On each side of a transport robot, a bought swivel caster hangs from the front end of a 20 mm steel suspension arm. This part joins the two.

- Caster: top plate 150 x 110 mm and 14 mm thick, with four 11 mm holes on 126 x 80 mm. It is fitted from below and must be replaceable.
- Arm: stands on edge along the robot, parallel to the caster plate's 110 mm side. Its lower edge has a tab 40 mm long and 6 mm high. The arm's mid-plane lies 2 mm nearer the robot's centreline than the caster's axis.
- Load: up to about 8 kN through the caster, with the wheels trailing 60 mm from the swivel axis in any direction.
- Dry indoor floors, with dust.
- 200 a year, for left and right sides.

A caster is a wearing part, so it should come off with its four screws while this part stays on the arm. That calls for threads here, and a plate that can be welded to the arm: S355, laser-cut and tapped M10. It is zinc plated together with the arm, after welding, as zinc in the joint would give off harmful fumes and leave pores in the weld.

The plate matches the caster's 150 x 110 mm, so the joint is supported over its whole face. At 12 mm thick it takes an M10 x 25 screw, which passes the 14 mm caster plate and has 11 mm left for the thread without standing out on top.

A slot of 20.5 x 40.5 mm receives the arm's tab and sets the position before welding. It lies 2 mm off the middle, as the arm does. Turned half round, the same plate fits the other side, so there is no left and right version. The screw holes lie 63 mm either side of the middle, well clear of the arm and its welds.

CAD program (build123d, mm):

```python
"""Caster pad."""

import math
from functools import cache
from build123d import *

DECK_SCREWS = [(sx * x, sy * y) for x, y in ((80, 448), (240, 448), (288, 278)) for sx in (1, -1) for sy in (1, -1)] + [(0, sy * y) for y in (194, 435) for sy in (1, -1)]
FLANGE_Y, FLANGE_X, FLANGE_SCREWS, FLOOR_SCREW_Z, CEILING_SCREW_Z = 465, 240, (-30, 30), 158, 179
SIDE_SCREWS = [(y, 168) for y in (-270, -110, 110, 270)]
END_SCREW_X, END_SCREW_ZS = 126, (160, 177)
THICK = 12
JOINT_TAB = 40
JOINT_PLAY = 0.5
DUCT_Z = 202
BATTERY_DUCT = (535, DUCT_Z)
WHEEL_D = 200
AXLE_Z = WHEEL_D / 2
PIVOT_Y = -280
PIN_D = 30
KEEPER_BITE = 5
KEEPER_W = 24
KEEPER_SCREWS = 40
KEEPER_Y = PIVOT_Y - PIN_D / 2 + KEEPER_BITE - KEEPER_W / 2
ARM_X = 268
ARM_T = 20
BUFFERS = {"Buffer": (0, 30, 5, 3), "Nose stop": (-505, 40, 10, -1.7)}
DAMPER_X = 283
DAMPER_Y = 92
DAMPER_D = 20
CASTER_X = 280
CASTER_PLATE = (150, 110)
CASTER_HOLES = [(x, y) for x in (-63, 63) for y in (-40, 40)]
HUB_PCD = 108
RAIL_X = 70
RAIL_SCREW_YS = (-100, 100, 300, 530)
HANDLE_Z = 120
LATCH_X = 108
LATCH_Z = 82
LATCH_SCREWS = [(16, -13.5), (16, 13.5)]
PARK_Y = BATTERY_DUCT[0]
CLIP_SCREWS = [(-8, 0), (8, 0)]
BAR_SCREW_X = 124
SCANNER_AT = (396, 618)
SCANNER_PCD = 96
SPEAKER_Z = 110
SPEAKER_PITCH = 53
BAY_WINDOW = (204, 222)
BAY_MID = (236, 257)
BAY_TRAY_SCREWS = [(x, y) for x in (-111, 111) for y in (-95, 0, 95)]
FRONT_WINDOW = (178, 348)
FRONT_MID = (0, -372)
FRONT_TRAY_SCREWS = [(x, y) for x in (-98, 98) for y in (-160, 0, 160)]
UNITS = {
    "Servo drive": ((44, 130, 100), [(0, -71), (0, 71)], [(0, y) for y in (-48, -32, -16, 16, 32, 48, 0)]),
    "Converter 24 V": ((40, 140, 90), [(0, -76), (0, 76)], [(0, y) for y in (-50, 20, 55)]),
    "Converter 12 V": ((80, 30, 70), [(-46, 0), (46, 0)], [(x, 0) for x in (-28, 8, 28)]),
    "Power relay": ((70, 28, 45), [(0, -20), (0, 20)], [(x, 0) for x in (-27, -9, 9, 27)]),
    "Charge relay": ((56, 36, 28), [(-34, 0), (34, 0)], [(x, 0) for x in (-18, 0, 18)]),
    "Supply diodes": ((56, 30, 28), [(-34, 0), (34, 0)], [(x, 0) for x in (-18, 0, 18)]),
    "Brake chopper": ((120, 70, 46), [(-66, 0), (66, 0)], [(x, 10) for x in (40, 16, -30)]),
    "Main fuse": ((30, 76, 30), [(0, -44), (0, 44)], [(0, y) for y in (-27, 27)]),
    "Drive fuses": ((40, 76, 30), [(0, -44), (0, 44)], [(0, -27), (10, 27), (-10, 27)]),
    "Auxiliary fuse": ((60, 76, 40), [(-36, 0), (36, 0)], [(x, y) for y in (-27, 27) for x in (18, 0, -18)]),
    "Minus post": ((32, 26, 30), [(-22, 0), (22, 0)], [(0, 0)]),
    "Precharge resistor": ((32, 18, 16), [(-22, 0), (22, 0)], [(x, 0) for x in (-9, 9)]),
    "Computer": ((170, 114, 58), [(x, y) for x in (-60, 60) for y in (-63, 63)], [(x, y) for y in (-40, 20) for x in range(-70, 71, 20)]),
    "Router": ((64, 78, 28), [(0, -45), (0, 45)], [(x, y) for y in (-22, 22, 0) for x in (-20, 0, 20)]),
    "Inertial sensor": ((22, 22, 14), [(-17, 0), (17, 0)], [(0, 0)]),
    "Safety controller": ((116, 84, 80), [], [(x, y) for y in (-28, 28, 0) for x in range(-48, 49, 12)]),
}
DRIVE_AT = (162, 226)
DIN_Y = -392
DIN_SCREW_X = 78
POWER_UNITS = [("Servo drive", -DRIVE_AT[0], DRIVE_AT[1]), ("Main fuse", -316, 314), ("Drive fuses", -316, 204), ("Minus post", -166, 350), ("Precharge resistor", -166, 318)]
SUPPLY_UNITS = [("Servo drive", *DRIVE_AT), ("Converter 24 V", 216, 236), ("Converter 12 V", 200, 348), ("Power relay", 295, 338)]
CONTROL_UNITS = [("Computer", 0, -270), ("Router", 48, -492), ("Inertial sensor", 64, -358)]
WALL_UNITS, WALL_UNIT_AT = ("Brake chopper", "Auxiliary fuse"), (266, 180)
REAR_UNITS, REAR_UNIT_AT = ("Supply diodes", "Charge relay"), (235, 185)
CONTACTOR_X = -243
CONTACTOR_YS = (186, 256, 326)
CONTACTOR_FEET = 34
GUARD_SCREWS = [(22, 35), (-22, -35)]
BOARD_EDGE = 4.5
FUSE_BOARD, FUSE_BOARD_AT = (76, 130), (292, 240)
LIGHT_BOARD, LIGHT_BOARD_AT = (84, 100), (-42, -492)


def mirrored(points):
    """A half outline with its other half, about x = 0."""
    return points + [(-p[0], *p[1:]) for p in points[::-1]]


def ring(pcd, count, start=0):
    return [(pcd / 2 * math.cos(math.radians(start + 360 * k / count)), pcd / 2 * math.sin(math.radians(start + 360 * k / count))) for k in range(count)]


def corners(size, edge):
    return [(sx * (size[0] / 2 - edge), sy * (size[1] / 2 - edge)) for sx in (-1, 1) for sy in (-1, 1)]


def holes(*sets):
    """Round holes as a sketch; each set is (diameter, centres)."""
    with BuildSketch(mode=Mode.PRIVATE) as rounds:
        for d, centres in sets:
            with Locations(*centres):
                Circle(d / 2)
    return rounds.sketch


SCANNER_LUGS = ring(SCANNER_PCD, 4, 45)[1:]
FLANGE_TAP_ZS = (FLOOR_SCREW_Z, CEILING_SCREW_Z)
END_TAPS = [(FLANGE_X + k, z) for k in FLANGE_SCREWS for z in FLANGE_TAP_ZS] + [(END_SCREW_X, z) for z in END_SCREW_ZS]
KEEPER_HOLES = [(KEEPER_Y, AXLE_Z + s * KEEPER_SCREWS / 2) for s in (1, -1)]
BUFFER_SPOTS = [(s * (ARM_X + ARM_T / 2), y) for s in (1, -1) for y, *_ in BUFFERS.values()]
SCANNER_SCREWS = [(s * (SCANNER_AT[0] + x), -s * (SCANNER_AT[1] + y)) for s in (1, -1) for x, y in SCANNER_LUGS]
RAIL_SCREWS = [(s * RAIL_X, y) for s in (1, -1) for y in RAIL_SCREW_YS]
TRAYS = [((s * BAY_MID[0], BAY_MID[1]), BAY_WINDOW, BAY_TRAY_SCREWS) for s in (1, -1)] + [(FRONT_MID, FRONT_WINDOW, FRONT_TRAY_SCREWS)]
SPEAKER_SCREWS = [(x, SPEAKER_Z + z) for x, z in corners((SPEAKER_PITCH, SPEAKER_PITCH), 0)]
HUB_SCREWS = ring(HUB_PCD, 4)


def unit_feet(units):
    return [(x + a, y + b) for name, x, y in units for a, b in UNITS[name][1]]


def board_holes(size, at):
    return [(at[0] + x, at[1] + y) for x, y in corners(size, BOARD_EDGE)]


def about(middle, spots):
    return [(x - middle[0], y - middle[1]) for x, y in spots]


CONTACTOR_SCREWS = [(CONTACTOR_X + s * CONTACTOR_FEET, y) for y in CONTACTOR_YS for s in (1, -1)]
GUARD_FEET = [(CONTACTOR_X + x, CONTACTOR_YS[1] + y) for x, y in GUARD_SCREWS]
DIN_SCREWS = [(s * DIN_SCREW_X, DIN_Y) for s in (1, -1)]
TAPS = {
    "top_frame": [(6, DECK_SCREWS), (8, BUFFER_SPOTS), (5, SCANNER_SCREWS + [(x, PARK_Y + y) for x, y in CLIP_SCREWS]), (DAMPER_D, mirrored([(DAMPER_X, DAMPER_Y)]))],
    "caster_seat": [(10, CASTER_HOLES)],
    "bottom_plate": [(5, RAIL_SCREWS + [(at[0] + x, at[1] + y) for at, _, screws in TRAYS for x, y in screws])],
    "side_plate": [(5, SIDE_SCREWS + [(s * (FLANGE_Y + k), z) for s in (1, -1) for k in FLANGE_SCREWS for z in FLANGE_TAP_ZS]), (6, KEEPER_HOLES)],
    "front_wall": [(5, mirrored(END_TAPS)), (3, SPEAKER_SCREWS)],
    "rear_wall": [(5, END_TAPS), (6, [(BAR_SCREW_X, HANDLE_Z)])],
    "latch": [(4, [(LATCH_X + x, LATCH_Z + z) for x, z in LATCH_SCREWS])],
    "bay_front_wall": [(4, unit_feet([(name, *WALL_UNIT_AT) for name in WALL_UNITS]))],
    "bay_rear_wall": [(4, unit_feet([(REAR_UNITS[0], *REAR_UNIT_AT)]))],
    "bogie_arm": [(8, [(x, AXLE_Z + z) for x, z in HUB_SCREWS])],
    "supply_tray": [(4, about(TRAYS[0][0], unit_feet(SUPPLY_UNITS))), (3, about(TRAYS[0][0], board_holes(FUSE_BOARD, FUSE_BOARD_AT)))],
    "power_tray": [(4, about(TRAYS[1][0], unit_feet(POWER_UNITS) + CONTACTOR_SCREWS + GUARD_FEET))],
    "control_tray": [(4, about(FRONT_MID, unit_feet(CONTROL_UNITS) + DIN_SCREWS)), (3, about(FRONT_MID, board_holes(LIGHT_BOARD, LIGHT_BOARD_AT)))],
}


@cache
def make_caster_pad():
    with BuildPart() as pad:
        with BuildSketch():
            RectangleRounded(*CASTER_PLATE, 10)
            with Locations((ARM_X + ARM_T / 2 - CASTER_X, 0)):  # for the arm's tab
                Rectangle(ARM_T + JOINT_PLAY, JOINT_TAB + JOINT_PLAY, mode=Mode.SUBTRACT)
            add(holes(*TAPS["caster_seat"]), mode=Mode.SUBTRACT)
        extrude(amount=THICK)
    return pad.part


result = make_caster_pad()
```
